Each of the three axes of a camera gimbal has a direct-drive motor. This part is the motor's rotating output: it holds the magnets round the stator and carries the next link. Same part on all axes, 180 a year.

Datum: output face, z into the motor.

- Magnet ring with its own steel back: 46.95 mm outside, from z 8 to 18.
- Stator: 41 mm across; its windings begin at z 6.5.
- Shaft: 12.04 mm, entering from the output face, with a 14 mm head left outside.
- Fixed housing: 52 mm across, its rim beginning at z 20.5. Little dust should get in between. Its bearing boss, 23 mm across, reaches through the stator to z 6.
- Link: a flat bar with four M3 clearance holes at (±7, ±7).

Peak torque is 0.45 N m at up to 180°/s. A hard landing can bend the joint with 17 N m.

The magnets bring their own steel back, so the bell need not carry flux and can be light 6061-T6. The air gap depends on magnets and shaft sharing one axis. I therefore turn the shaft's bore and the magnet seat in one chucking.

The cup is 52 mm outside, like the housing, and ends at z 20. That leaves a 0.5 mm gap, narrow enough to hold back dust. The magnet seat is 47 mm, for a thin glue line, and a step at z 8 stops the ring at its depth. The wall outside it is 2.5 mm.

The floor is 5 mm thick and stays 1.5 mm clear of the windings and 1 mm clear of the housing's boss. It has four through M3 threads. The landing's 17 N m across 14 mm puts about 600 N on each screw, which 5 mm of thread holds. The 12 mm bore grips the shaft with 0.04 mm of interference.

CAD program (FreeCAD, mm):

```python
"""Drive bell."""

import FreeCAD as App
import Part
from FreeCAD import Vector

UP = Vector(0, 0, 1)


def corners(x, y):
    return [(x, y), (-x, y), (-x, -y), (x, -y)]


def level(points, z):
    return [Vector(x, y, z) for x, y in points]


DRIVE_D = 52
BELL_L = 20
BELL_FLOOR = 5
DRIVE_R = DRIVE_D / 2
STATOR_Z = 8
FLANGE_SCREWS = corners(7, 7)
FLANGE_SCREW_D = 3
BELL_PROFILE = [(6.4, 0), (DRIVE_R - 1, 0), (DRIVE_R, 1), (DRIVE_R, BELL_L - 0.4), (DRIVE_R - 0.4, BELL_L), (23.9, BELL_L), (23.5, BELL_L - 0.4),
                (23.5, STATOR_Z), (22, STATOR_Z), (22, BELL_FLOOR), (6, BELL_FLOOR), (6, 0.4)]


def half_section(profile):
    points = [Vector(r, 0, z) for r, z in profile]
    return Part.Face(Part.makePolygon(points + points[:1]))


bell = half_section(BELL_PROFILE).revolve(Vector(0, 0, 0), UP, 360)
holes = [Part.makeCylinder(FLANGE_SCREW_D / 2, BELL_FLOOR, mouth, UP) for mouth in level(FLANGE_SCREWS, 0)]

result = bell.cut(holes)
Part.show(result)
```
